Please design the former for a brake magnet's coil: 1335 turns of 0.212 mm enamelled wire, wound on it by machine and then glued with it into an iron yoke.

The yoke's ring-shaped room is open at the pole face, which is the datum. It runs from 12.8 to 19.3 mm radius and is 18 mm deep. A flat armature closes on the pole face at every start and must never touch the former. The wires leave outward through a slot in the yoke. The coil gives off 8.6 W and may reach 130 °C; it must stay insulated from the iron. We build 30,000 brakes a year.

Space for copper decides this part, so the walls are as thin as moulding in glass-filled PBT comfortably allows. The core's wall is 0.8 to 1 mm. The cheeks are 1.2 mm at the root and thin to 0.8 mm at the rim, which gives them draft: two jaws part through the axis to form the winding space, and slides form the bore.

Up to 19 mm radius the winding space is 15.3 x 5.15 mm, or 79 mm². The wire's copper is 1335 × 0.0353 = 47 mm², a fill of 60%.

The former is 17.7 mm long, so when it sits on the floor of its room it stays 0.3 mm below the pole face and the armature cannot strike it. Radial play is 0.05 mm at the tight end of the bore and 0.1 mm at the rim, enough for glue. Root corners are rounded by 0.4 mm.

The part in build123d (millimetres):

```python
"""Brake bobbin. z = 0 is its end nearest the pole face, 0.3 mm below that face; z runs to the floor of the room."""

from build123d import *

MOULD_R = 0.4
COIL_ROOM = (12.8, 19.3, 18)  # inner and outer radius, depth
BOBBIN_LONG = COIL_ROOM[2] - 0.3
BOBBIN_WALL = 0.8


def outline(points, plane=Plane.XY):
    """A sketch through corners (u, v) or (u, v, radius)."""
    with BuildSketch() as sketch:
        with BuildLine():
            Polyline(*[p[:2] for p in points], close=True)
        make_face()
        for u, v, *radius in points:
            if radius:
                fillet(sketch.vertices().sort_by_distance((u, v, 0))[0], radius[0])
    face = sketch.face()
    return plane * (face if face.normal_at().Z > 0 else -face)


def half_section(points):
    """A sketch to revolve, through corners (radius, z)."""
    return outline(points, Plane.XZ)


BOBBIN_BORE = COIL_ROOM[0] + 0.05
BOBBIN_CORE = BOBBIN_BORE + BOBBIN_WALL + 0.2
BOBBIN_ROOT = BOBBIN_WALL + 0.4  # the cheeks thin outward, for draft

rim = COIL_ROOM[1] - 0.1
with BuildPart() as bobbin:
    revolve(half_section([(BOBBIN_BORE + 0.18, 0), (rim, 0), (rim, BOBBIN_WALL), (BOBBIN_CORE, BOBBIN_ROOT, MOULD_R), (BOBBIN_CORE, BOBBIN_LONG - BOBBIN_ROOT, MOULD_R),
                          (rim, BOBBIN_LONG - BOBBIN_WALL), (rim, BOBBIN_LONG), (BOBBIN_BORE, BOBBIN_LONG)]))

result = bobbin.part
```
